A gantry robot's crossbeam needs its left-hand support, which also hides the cables on their way up. Datum: the face toward the beam, y back from the front edge, z up from the foot. The foot is held by M6 screws at y 14 and 92, z 13 and 73, with 5 mm dowels between them at z 43. The beam's end takes M5 screws at y 11 and 47, z 483 and 587, and 5 mm dowels at y 38, z 504 and 566. Two cables of 5 mm and three of 3 mm enter at y 55, z 43 and leave at y 64, z 535, through 20 mm grommets. A 3 mm key must reach a screw behind the column at y 29.5, z 535. A 2 mm cap closes the top at z 595. Sideways it sees 62 N at beam height. It may be 30 mm thick and 120 mm wide, and no screw heads should show. Fifty a year.

Cables inside, screws hidden and one section from foot to top: that is a hollow extrusion, 6063-T6, sawn to 595 mm, then drilled and reamed.

It measures 24 x 110 mm. The wall toward the beam is 7 mm thick because the foot and beam screws clamp on it; the others are 3.5 mm. Screw heads go in through 13 mm holes in the outer wall, which plugs then close. Two 6 mm webs make three cells. The middle one, 45 x 13.5 mm, takes the cables. The key's hole runs inside the front web, with 0.75 mm left on each side.

Screws into the webs would hold the top cap, but their two countersunk heads would show from above. So the cap is glued on with two-part epoxy, over some 1380 mm2 of sawn end, once the cables are in; a later cable is drawn in by the old one. The cap's designer is asked to leave out its two screw holes. The right column takes the same cap, so it is to be glued there too.

With 62 N at about 490 mm above the foot screws, stress is only some 5 MPa, even at the screw holes. The thin direction is what gives: about 0.09 mm if the beam joint is rigid.

In each pair of dowel holes one is round and one is a slot 1 mm longer than wide, so the spacing needn't match exactly. A 4.5 mm hole right through lets the key in.

CAD program (OpenSCAD, mm):

```openscad
// Left column.

$fn = 96;

eps = 0.01;

CLEARANCE_5 = 5.5;
CLEARANCE_6 = 6.6;
KEY_WAY = 4.5;  // lets a 3 mm key through to a belt's jack screw
DOWEL_D = 5;
SLIP = 0.02;
DOWEL_FLOAT = 1;  // the second dowel of a pair stands in a slot that points at the first and is this much longer than wide
BELT_WIDTH = 15;
BELT_Z = 5;
COLUMN_T = 24;
COLUMN_W = 110;
COLUMN_Y = 164;
COLUMN_Z = 24;
COLUMN_TOP = 621;
CAP = 2;  // glued on, so that no screw heads show
COLUMN_H = COLUMN_TOP - CAP - COLUMN_Z;
COLUMN_INNER = 7;
COLUMN_WALL = 3.5;
COLUMN_WEBS = [29.5, 80.5];
WEB_T = 6;
GROOVE = 5;
INNER_R = 0.8;
FOOT_BOLT_Y = [14, 92];
FOOT_BOLT_Z = [13, 73];
PLUG_D = 13;
FOOT_DOWEL_Z = (FOOT_BOLT_Z[0] + FOOT_BOLT_Z[1]) / 2;
CABLE_WAY = 20;
LOW_WAY = [55, 43];
HIGH_WAY_Y = 64;
BEAM_Y = 206;
BEAM_Z = 559;
PORT_Y = [-52, 52];
PORT_Z = [31, -5];
DOWEL_Y = [-31, 31];
DOWEL_Z = 4;

belt_middle = BELT_Z + BELT_WIDTH / 2;
beam_y = BEAM_Y - COLUMN_Y;
beam_z = BEAM_Z - COLUMN_Z;

// Points on the column's faces are [y, z].
FOOT_DOWELS = [for (y = FOOT_BOLT_Y) [y, FOOT_DOWEL_Z]];
BEAM_DOWELS = [for (y = DOWEL_Y) [beam_y - DOWEL_Z, beam_z + y]];

// Holes along x, from x = low to x = high.
module drill(points, d, low, high) {
    for (p = points)
        translate([low - eps, p[0], p[1]])
            rotate([0, 90, 0])
                cylinder(d = d, h = high - low + 2 * eps);
}

// A round-ended slot through the inner wall, lengthwise along `way`.
module slot(centre, way) {
    hull()
        drill([for (s = [-1, 1]) centre + s * way * DOWEL_FLOAT / 2],
              DOWEL_D + SLIP, 0, COLUMN_INNER);
}

module rounded(size, r) {
    offset(r = r) offset(delta = -r) square(size);
}

module column_outline() {
    hull()
        for (c = [[0.5, 0.5], [COLUMN_T - 3, 3]], top = [false, true])
            translate([c[0], top ? COLUMN_W - c[1] : c[1]])
                circle(r = c[1]);
}

// Three cells, of which the middle one carries the harness; x = 0 is the inner face.
module column_section() {
    cells = [
        [COLUMN_WALL, COLUMN_WEBS[0] - WEB_T / 2],
        [COLUMN_WEBS[0] + WEB_T / 2, COLUMN_WEBS[1] - WEB_T / 2],
        [COLUMN_WEBS[1] + WEB_T / 2, COLUMN_W - COLUMN_WALL]
    ];
    difference() {
        column_outline();
        for (c = cells)
            translate([COLUMN_INNER, c[0]])
                rounded([COLUMN_T - COLUMN_INNER - COLUMN_WALL, c[1] - c[0]], INNER_R);
        for (y = COLUMN_WEBS)
            translate([-GROOVE / 2, y - GROOVE / 2])
                rounded([GROOVE, GROOVE], INNER_R);
    }
}

module right_column() {
    low = [for (y = FOOT_BOLT_Y, z = FOOT_BOLT_Z) [y, z]];
    high = [for (z = PORT_Z, y = PORT_Y) [beam_y - z, beam_z + y]];
    difference() {
        linear_extrude(COLUMN_H) column_section();
        drill(low, CLEARANCE_6, 0, COLUMN_T);
        drill(high, CLEARANCE_5, 0, COLUMN_T);
        drill(concat(low, high), PLUG_D, COLUMN_T - COLUMN_WALL, COLUMN_T);
        drill([FOOT_DOWELS[0], BEAM_DOWELS[0]], DOWEL_D + SLIP, 0, COLUMN_INNER);
        slot(FOOT_DOWELS[1], [1, 0]);
        slot(BEAM_DOWELS[1], [0, 1]);
        drill([LOW_WAY, [HIGH_WAY_Y, beam_z]], CABLE_WAY, 0, COLUMN_INNER);
    }
}

difference() {
    mirror([1, 0, 0]) right_column();
    drill([[beam_y - belt_middle, beam_z]], KEY_WAY, -COLUMN_T, 0);
}
```
